The joint between the two halves of an outdoor electrical housing must resist water jets from −25 to +50 °C, and stay tight after the front has been off for service.

The front's groove is 4.5 mm deep. It is 4.7 mm wide low down and narrows to 4.0 mm at the top. A tongue 1.6 mm wide enters it by 1.8 mm. From the housing's centre, the line reaches X ±90.5, Y 142.5 and −130.5, and steps inward round bolts at (±78.5, 90) and (±69, −114), 11 mm from their centres. The joint lies 46.5 mm from the wall below Y −85 and climbs straight to 75 mm at Y 117.

Only those four bolts close it, up to 204 mm apart, and the plastic halves between them are 2.5 to 3 mm thick. The seal must not fall out while the front is held face up or down. Yearly need: 30,000.

With bolts 204 mm apart, softness matters most. Solid rubber at 2.5 MPa, squeezed by 25% under the 1.6 mm tongue, pushes with at least 1 N/mm and would bow the halves apart. Closed-cell silicone sponge needs about a quarter of that, stays soft in the cold, and its skin keeps water out.

The section is 4 mm wide and 4.4 mm high. In the groove it stands 0.1 mm short of the joint, so the tongue squeezes it by 1.7 mm, or 39%. That leaves a reserve for some yielding between the bolts.

It is blown and cured in a mould to the full closed line, including the climb, so there is no glued joint to leak and nothing to stretch into place. Fifteen short pips wedge its sides in the groove while the front is off. Six of them, 4.9 mm wide, lie on the sides between Y −40 and 60. Alone, they would let some 315 mm along the bottom, about 0.6 mm narrower than its groove, drop out when the front is held face up, and some 290 mm over the top would be barely gripped. So five more lie along the bottom, 5.2 mm wide because the groove is widest there, and four over the top, 4.9 mm wide. About 60 mm at most lies free between pips.

The model, in CadQuery:

```python
"""Gasket."""

import math
import cadquery as cq

HALF_W = 100.5
HALF_H = 152.5
DEPTH = 115
SEAM_LOW = 46.5
SEAM_HIGH = 75
KNEE_LOW = -85
KNEE_HIGH = 117
SEAL_INSET, SEAL_BOTTOM, SIDE_R, CORNER_R, DETOUR = 10, -130.5, 550, 75, 11
GROOVE = 4.5
GROOVE_W = 4.7
GASKET_W = 4
GASKET_H = 4.4
UPPER_BOLT = (78.5, 90)
LOWER_BOLT = (69, -114)
RIB_YS = (-40, 22, 60)
PIP_R = 3
TOP_PIPS = [(side * x, y) for x, y in ((28, 140.5), (72.5, 110)) for side in (-1, 1)]  # on the line of the seal
BOTTOM_PIPS = [(0, SEAL_BOTTOM), *[(side * x, y) for x, y in ((46, SEAL_BOTTOM), (80.8, -94)) for side in (-1, 1)]]
BOLTS = [(side * x, y) for x, y in (UPPER_BOLT, LOWER_BOLT) for side in (-1, 1)]


def plan(inset, corner=8):
    """The line of the seal, which passes inside the lid bolts, moved in by inset."""
    half, top, detour = HALF_W - SEAL_INSET - corner, HALF_H - SEAL_INSET - corner, DETOUR + corner
    side_r = SIDE_R - corner
    end = math.sqrt(side_r**2 - top**2) - (side_r - half)  # half the width at top and bottom
    notch = cq.Sketch().rect(100, 100).vertices().fillet(detour).reset()
    outline = (
        cq.Sketch()
        .segment((-end, top), (end, top))
        .arc((end, top), (half, 0), (end, -top))
        .segment((end, -top), (-end, -top))
        .arc((-end, -top), (-half, 0), (-end, top))
        .assemble()
        .reset()
        .vertices()
        .fillet(CORNER_R - corner)
        .reset()
        .push([(0, SEAL_BOTTOM + corner - 50)])
        .rect(200, 100, mode="s")
        .push([cq.Location((x, y, 0), (0, 0, 1), 180 * (x < 0)) for x, y in BOLTS[:2]])
        .circle(detour, mode="s")
        .push([(x + math.copysign(50 - detour, x), y + detour - 50) for x, y in BOLTS[2:]])
        .face(notch, mode="s")
        .reset()
    )
    return outline.faces().val().outerWire().offset2D(corner - inset, "arc")[0]


def band(width, low, high):
    """A strip along the seal, between two heights over the seam."""
    seam = [(-250, SEAM_LOW), (KNEE_LOW, SEAM_LOW), (KNEE_HIGH, SEAM_HIGH), (250, SEAM_HIGH)]
    layer = (
        cq.Workplane("YZ")
        .polyline([(y, z + low) for y, z in seam] + [(y, z + high) for y, z in reversed(seam)])
        .close()
        .extrude(200, both=True)
    )
    strip = cq.Solid.extrudeLinear(plan(-width / 2), [plan(width / 2)], cq.Vector(0, 0, DEPTH))
    return cq.Workplane(obj=strip).intersect(layer)


# pips that wedge its sides in the groove while the lid is off
ribs = cq.Workplane("XY").pushPoints([(0, y) for y in RIB_YS]).box(400, 3, 400)
pips = band(GROOVE_W + 0.2, GROOVE - GASKET_H, GROOVE).intersect(ribs)

gasket = band(GASKET_W, GROOVE - GASKET_H, GROOVE).union(pips)

# more pips over the top and along the bottom, where the groove is widest
for places, width in ((TOP_PIPS, GROOVE_W + 0.2), (BOTTOM_PIPS, GROOVE_W + 0.5)):
    posts = cq.Workplane("XY").pushPoints(places).circle(PIP_R).extrude(DEPTH)
    gasket = gasket.union(band(width, GROOVE - GASKET_H, GROOVE).intersect(posts))

result = gasket
```
